- Moving half of the hinge that joins a sheet-metal lid to its box.
- Datum: hinge axis, middle of its width; "in" is toward the box.
- Lid: top's underside 16.5 mm above the axis; end skirt's inner face 3.2 mm in, lower edge 5.5 mm above the axis.
- Box: end panel's outer face 6.7 mm in, its top 14.5 mm above the axis. Beside it stand two flanges, 68 mm apart, that rise to 16 mm.
- The fixed half has three knuckles, 12.6 wide, centred at 0 and ±26.
- Pin: 4 mm. The hinge is painted after assembly, 70 microns.
- Load at the pin: 100 N when the box is carried, 180 N the other way when somebody forces the locked lid by its handle.
- The lid opens 207°. Quantity: 3,000 a year.

The leaf has to take hold of the lid where both electrodes of a spot welder can reach. The skirt is short and close to the knuckles, so I turn a flange under the lid's top, reaching 24 mm in from the axis.

Material is 1.5 mm DC01, laser cut, cranked and curled. The flange's underside is 15 mm above the axis, which leaves 0.5 mm over the end panel. At 64.6 mm wide, it passes between the two flanges. The upright part lies against the inside of the skirt.

Three notches leave two knuckles of 12.6 mm, with 0.4 mm of side play. They start level with the skirt's lower edge. The bore is 4.4 mm, for pin and paint. With 180 N at a lever of 3.95 mm, the two necks (9.45 mm³) see about 75 MPa if they share evenly.

The part in FreeCAD (millimetres):

```python
"""Lid leaf, drawn upside down: its flange, which goes under the lid's top, lies below the hinge axis here."""

import math

import FreeCAD as App
import Part
from FreeCAD import Vector

T = 1  # shell, end panels and lid
T_FITTING = 1.5  # hinge leaves and backing strip
LENGTH = 244
SEAT = 147  # the lid lands on the latch panel's hems
LID_LENGTH = 251
TOP = SEAT + T
HINGE_SKIRT = 12
PIN_D = 4
BORE_R = PIN_D / 2 + 0.2  # room for the coat
KNUCKLE_R = BORE_R + T_FITTING
HINGE_X, HINGE_Z = -LENGTH / 2 - KNUCKLE_R - 2, 130.5  # it stands off the end, so that the open lid reaches the table
KNUCKLE_PITCH, KNUCKLE_PLAY = 13, 0.4
HINGE_W = 5 * KNUCKLE_PITCH - KNUCKLE_PLAY
CURL = 265  # degrees
CRANK, CRANK_R = 55, 1.5  # the leaves lean out to their knuckles: angle and inside radius
LID_LEAF = (T + T_FITTING / 2 - LID_LENGTH / 2 - HINGE_X, SEAT - T_FITTING / 2 - HINGE_Z, TOP - HINGE_SKIRT - HINGE_Z, 3, 20)


def on_curl(r, angle):
    """A point of the knuckle's curl, about the pin."""
    return Vector(r * math.cos(math.radians(angle)), 0, r * math.sin(math.radians(angle)))


def crank_line(x, length, r):
    """One face of a leaf: its far edge, the crank, and the start of the curl of radius r."""
    start = on_curl(r, CRANK)
    cos, sin = math.cos(math.radians(CRANK)), math.sin(math.radians(CRANK))
    return Vector(x, 0, -length), Vector(x, 0, (r - x * cos) / sin), start


def hinge_leaf(x, length, root, notches, flange):
    """A leaf that hangs from its knuckles, about the y axis; a flange gives its spot welds room."""
    half = T_FITTING / 2
    bend_out, crank_out, curl_out = crank_line(x + half, length - half, KNUCKLE_R)
    bend_in, crank_in, curl_in = crank_line(x - half, length + half, BORE_R)
    tip_out = Vector(x + flange, 0, -length + half)
    tip_in = Vector(x + flange, 0, -length - half)
    end_out, end_in = on_curl(KNUCKLE_R, CRANK + CURL), on_curl(BORE_R, CRANK + CURL)
    outside = Part.makePolygon([tip_out, bend_out, crank_out, curl_out])
    inside = Part.makePolygon([curl_in, crank_in, bend_in, tip_in, tip_out])
    curl = [
        Part.Arc(curl_out, on_curl(KNUCKLE_R, CRANK + CURL / 2), end_out).toShape(),
        Part.LineSegment(end_out, end_in).toShape(),
        Part.Arc(end_in, on_curl(BORE_R, CRANK + CURL / 2), curl_in).toShape(),
    ]
    profile = Part.Face(Part.Wire(outside.Edges + curl + inside.Edges))
    profile.translate(Vector(0, -HINGE_W / 2, 0))
    leaf = profile.extrude(Vector(0, HINGE_W, 0))

    # the flange bends away from the pin, the crank towards it
    for radius, corners in (
        (CRANK_R, (bend_out, crank_in)),
        (CRANK_R + T_FITTING, (bend_in, crank_out)),
    ):
        edges = [min(leaf.Edges, key=lambda e: e.CenterOfMass.distanceToPoint(corner)) for corner in corners]
        leaf = leaf.makeFillet(radius, edges)

    gap_w = KNUCKLE_PITCH + KNUCKLE_PLAY
    gaps = []
    for i in range(notches):
        y = (i - (notches - 1) / 2) * 2 * KNUCKLE_PITCH
        corner = Vector(-2 * KNUCKLE_R, y - gap_w / 2, -root)
        gaps.append(Part.makeBox(4 * KNUCKLE_R, gap_w, 4 * KNUCKLE_R, corner))
    return leaf.cut(gaps)


result = hinge_leaf(*LID_LEAF)
Part.show(result)
```
